Background: a crawler's road wheels sit in pairs on rocking arms. This part is the arm's bearing housing.
- It is welded at mid-length through an arm of 10 mm steel plate.
- A fixed 20 mm pin passes through it. Two flanged bushes of sintered bronze, 25 mm outside, press 22 mm into its ends; each flange is 3 mm thick.
- The faces that hold the pin are 122 mm apart. The arm may float about 1 mm between them.
- It rocks 10° each way.
- Load: 3.7 kN upward with a root under one arm, twice the even share. In a skid turn, 1.1 kN sideways at the ground, 172 mm below the pin.
- Mud, water and grit.
- Yearly need: 1,200.

Side load in a turn decides the length. 1.1 kN x 172 mm is 189 N m, which the two bushes must take as a couple, so I space them as far apart as the faces allow. With both flanges the stack is 121 mm in the 122 mm gap, which makes the tube 115 mm long. The bushes' middles are then 96 mm apart and take 2.0 kN each from the couple. With half of the 3.7 kN added, the pressure is 3.8 kN / (20 x 25 mm²) = 7.6 MPa. Sintered bronze bears about 10 MPa on a moving pin, so the bushes hold, with about a quarter in hand.

The tube is turned from S235, which welds well to the arm. It is 40 mm outside with a 25 mm bore. The 7.5 mm wall limits how far the weld draws the bore in, and the bore is reamed afterwards to 25 H7 so that both bushes line up. The program draws the finished bore: turn it to 24.7 mm before welding, or the reamer has nothing to cut. Chamfers at its ends lead the bushes in.

Mud decides the hole in the wall. Nothing seals the tube's ends, and in a plain tube the water and grit that creep past the flanges would stay there and wear the bushes. So an M6 hole is tapped through the wall for a grease nipple, facing down, 20 mm from mid-length on the arm's outer side. That is clear of the arm and opens between the bushes, so fresh grease pushes the grit out at both ends. The nipple is a 45° one, turned outward: the gun reaches it from beside the track, between the arm's two wheels, where a straight one would point at the track. Grit can still creep in between greasings, so the arm wants grease after every muddy day.

The part in CadQuery (millimetres):

```python
"""Pivot tube."""

import cadquery as cq

LEAD_IN = 0.8
PIVOT_TUBE_D = 40
PIVOT_TUBE_L = 115
BUSH_D = 25
NIPPLE_D = 6  # tapped M6, drawn at the thread's outside
NIPPLE_Z = 20

tube = (
    cq.Workplane("XY")
    .circle(PIVOT_TUBE_D / 2)
    .circle(BUSH_D / 2)
    .extrude(PIVOT_TUBE_L / 2, both=True)
    .faces("<Z or >Z")
    .edges()
    .chamfer(LEAD_IN)
)

# grease hole; -y faces down, +z to the arm's outer side
grease_hole = (
    cq.Workplane("XZ", origin=(0, 0, NIPPLE_Z))
    .circle(NIPPLE_D / 2)
    .extrude(PIVOT_TUBE_D)
)

result = tube.cut(grease_hole)
```
